Each of three arms carries one ball support out from a central plate. We build 60 a year. Heights are from the plate's underside, radii from its axis.

At the root, the plate has a slot from radius 23.8 outward: 13.4 mm wide at the bottom, widening at 45° from height 4 to 20.4 mm, with a roof at 15. The roof ends at radius 46, and beyond that the space above is open. A 7 mm steel spigot stands upright at radius 37. The 13 mm hexagon below it presses upward from height 4.

At the tip sits a round cup, its top face centred at radius 115.5, height 61, and tilted 30° towards the axis. Its slot, 20.4 mm wide, lies 2 mm under that face and ends 16.3 mm inward of the centre. An M3 x 16 screw goes up through it 23 mm inward of the centre and must reach 4 mm above the face.

Worst load: 13.2 N down at radius 111.

This is a cantilever with a level root and a shank rising at 30°. I make it in one piece of PETG, printed on its side, so that the layers run along it and the clamped faces come out smooth.

The root is a dovetailed tongue, 11 mm high, from radius 24 to a shoulder at 46.2. The hexagon presses it against the roof, and the spigot in its 7.2 mm hole stops it from sliding out. A small bevel at the tongue's lower end helps it in.

The weakest section is at that hole. The moment is 13.2 N x 74 mm = 980 N mm. At least 13 - 7.2 = 5.8 mm of width remains, so 5.8 x 11² / 6 = 117 mm³ and the stress is 8.4 MPa, low for PETG.

The shank is 20 mm wide, to fill the cup's slot, and 12 mm thick. A 2 mm deep counterbore puts the screw's seat 12 mm below the cup's face, so an M3 x 16 reaches the 4 mm asked for.

CAD program (CadQuery, mm):

```python
"""Spider arm. In its cup's axes, from the middle of the cup's top face, not from the plate's underside. Its tongue slides into the dovetailed slot of the spider, the central plate, where the spigot pins it and the hexagon clamps it up against the roof."""

import math
import cadquery as cq

FIT = 0.2  # play a side where printed pieces plug together
EDGE = 0.5
CLEAR = {3: 3.4, 4: 4.5, 5: 5.5}  # ISO 273 clearance holes
CAP_HEAD = {3: (5.5, 2.5), 4: (7, 3), 5: (8.5, 4)}  # ISO 4762: head, key
RAIL_H = 20
CASE_H = 32
RAIL_TOP = CASE_H + RAIL_H
BASE_T = 8
CARRIER_H = 48
CARRIER_Z = RAIL_TOP + BASE_T
CARRIER_TOP = CARRIER_Z + CARRIER_H
LIFT_RANGE, LIFT_SPARE = (-10, 20), 3
SPIDER_H = 20
SPIDER_Z = CARRIER_TOP - LIFT_RANGE[0] + LIFT_SPARE
ARM_SCREW_R, ARM_NOTCH_R = 37, 46
CUP_TILT = 30
CUP_R, CUP_Z = 115.5, RAIL_TOP + 130
ARM_W, ARM_T, ARM_DROP = 20, 12, 2
ARM_TIP, CUP_SCREW_AT, CUP_SCREW_SEAT = -16.5, -23, -12  # the tip is screwed up against the cup
TONGUE_R, TONGUE_BOTTOM, TONGUE_TOP, TONGUE_BEVEL, HEEL_R = 24, 4, 15, 1.5, 56  # the level, dovetailed root, from the spider's axis and underside
GUIDE_AF = 13
GUIDE_SPIGOT_D = 7


def cup_frame(azimuth):
    """On a cup's top face: x outward along the arm, z towards the ball."""
    return cq.Location((0, 0, 0), (0, 0, 1), azimuth) * cq.Location((CUP_R, 0, CUP_Z), (0, 1, 0), -CUP_TILT)


def dovetail(play):
    """The section of a tongue and, under it, of the hexagon that clamps it, across an arm."""
    side = [(GUIDE_AF / 2 + play, 0), (GUIDE_AF / 2 + play, TONGUE_BOTTOM), (ARM_W / 2 + play, TONGUE_BOTTOM + (ARM_W - GUIDE_AF) / 2), (ARM_W / 2 + play, TONGUE_TOP)]
    return side + [(-y, z) for y, z in reversed(side)]


spider = cup_frame(0).inverse * cq.Location((0, 0, SPIDER_Z))
tilt, shoulder = math.radians(CUP_TILT), ARM_NOTCH_R + FIT
top, bottom = -ARM_DROP, -ARM_DROP - ARM_T
tongue = [
    (spider * cq.Location((r, 0, z))).toTuple()[0]
    for r, z in (
        (shoulder, TONGUE_TOP),
        (TONGUE_R + EDGE, TONGUE_TOP),
        (TONGUE_R, TONGUE_TOP - EDGE),
        (TONGUE_R, TONGUE_BOTTOM),
        (shoulder, TONGUE_BOTTOM),
    )
]
heel, step = (((r - CUP_R + z * math.sin(tilt)) / math.cos(tilt), z) for r, z in ((HEEL_R, bottom), (shoulder, top)))

arm = (
    cq.Workplane("XZ")
    .polyline([(x, z) for x, _, z in tongue] + [heel, (ARM_TIP, bottom), (ARM_TIP, top), step])
    .close()
    .extrude(ARM_W / 2, both=True)
)

# lead-in, square to the shank
lead_in = cq.Workplane("XY").box(2 * TONGUE_BEVEL, 2 * ARM_W, ARM_T).translate(tongue[3])
arm = arm.cut(lead_in)

across = cq.Plane(spider * cq.Plane.named("YZ").location)
flanks = (
    cq.Workplane(across)
    .center(0, (TONGUE_TOP - EDGE) / 2)
    .rect(2 * ARM_W, TONGUE_TOP - EDGE)
    .extrude(HEEL_R)
    .cut(cq.Workplane(across).polyline(dovetail(0)).close().extrude(HEEL_R))
)
arm = arm.cut(flanks)

spigot_hole = (
    cq.Workplane(cq.Plane(spider))
    .center(ARM_SCREW_R, 0)
    .circle((GUIDE_SPIGOT_D + FIT) / 2)
    .extrude(SPIDER_H)
)
arm = arm.cut(spigot_hole)

underside = cq.Plane(origin=(CUP_SCREW_AT, 0, bottom), xDir=(1, 0, 0), normal=(0, 0, -1))
arm = (
    arm.copyWorkplane(cq.Workplane(underside))
    .pushPoints([(0, 0)])
    .cboreHole(CLEAR[3], CAP_HEAD[3][0] + 2 * EDGE, CUP_SCREW_SEAT - bottom)
)

result = arm
```
